A bundle of robot leads, 30 mm across, passes a steel tube and twists in it by up to 140° each way. This part keeps the bundle off the steel; one goes into each end of the tube.
- Tube: bore 42 mm, 143 mm long, with chamfered ends. Halfway along is a groove 43 mm across and 7.6 mm wide, shared by both parts.
- Plugs up to 22 mm across are fed through one at a time.
- The leads bend over the mouth and tug at it; the part must stay in for years, even if it shrinks.
- Beyond the tube's end there is a free space 56 mm across, with parts turning round it.
- Pushed in by hand press from the end, greasy surroundings.
- 800 a year.

Leads rub here at every move, so the part is acetal, which is slippery and bears grease. It is round all over and is turned from bar.

The bore is 38 mm, which leaves 4 mm all round the bundle. The outside is 42.08 mm, a light press fit in the tube, with a wall of about 2 mm. The mouth is rounded with R 5, so no lead bends over an edge. A flange 50 mm across and 4 mm thick bears on the tube's end and stays 3 mm clear of what turns round it.

A press fit alone would let go once the plastic has shrunk or crept. So a bead 0.3 mm high stands near the inner end, behind a 2.5 mm ramp. Going in, it is squeezed by about 1.6 %, then snaps into the groove. Each liner reaches 71 mm into the tube, which leaves 1 mm between the two ends and lets both beads share the groove.

CAD program (CadQuery, mm):

```python
"""Shoulder liner."""

import math
import cadquery as cq

SHOULDER = dict(z=186, bearing_top=306, seal=(48, 62, 8), tube=(48, 42), liner=38)
SPIGOT_H = 5
TUBE_FLANGE = 5
TUBE_OVER = 4
LINER_FLANGE, LINER_BELL, LINER_TIGHT, LINER_GAP = 4, 5, 0.08, 1  # the two liners of a cable tube: flange, radius of the mouth, press fit, and the gap between their ends
LINER_BEAD = 0.3
BEAD_RAMP = 2.5
BEAD_LAND = 0.5


def tube_top(j):
    seal_top = j["bearing_top"] + 1 + j["seal"][2]
    return seal_top + TUBE_OVER


def tube_bottom(j):
    return j["z"] - SPIGOT_H - TUBE_FLANGE


j = SHOULDER

r, bore, low = (j["tube"][1] + LINER_TIGHT) / 2, j["liner"] / 2, (tube_bottom(j) - tube_top(j) + LINER_GAP) / 2
rim, bead, crest = bore + LINER_BELL + 1, r + LINER_BEAD, low + BEAD_RAMP + BEAD_LAND
outside = [(r - 0.4, low), (bead, low + BEAD_RAMP), (bead, crest), (r, crest), (r, 0), (rim, 0), (rim, LINER_FLANGE)]
inside = [(bore + LINER_BELL, LINER_FLANGE), (bore, LINER_FLANGE - LINER_BELL), (bore, low + 1.5), (bore + 0.4, low)]
bell = LINER_BELL * math.sqrt(0.5)
bell_middle = (bore + LINER_BELL - bell, LINER_FLANGE - LINER_BELL + bell)

liner = (
    cq.Workplane("XZ")
    .moveTo(*inside[0])
    .threePointArc(bell_middle, inside[1])
    .polyline(inside[2:] + outside, includeCurrent=True)
    .close()
    .revolve(360, (0, 0, 0), (0, 1, 0))
)

result = liner
```
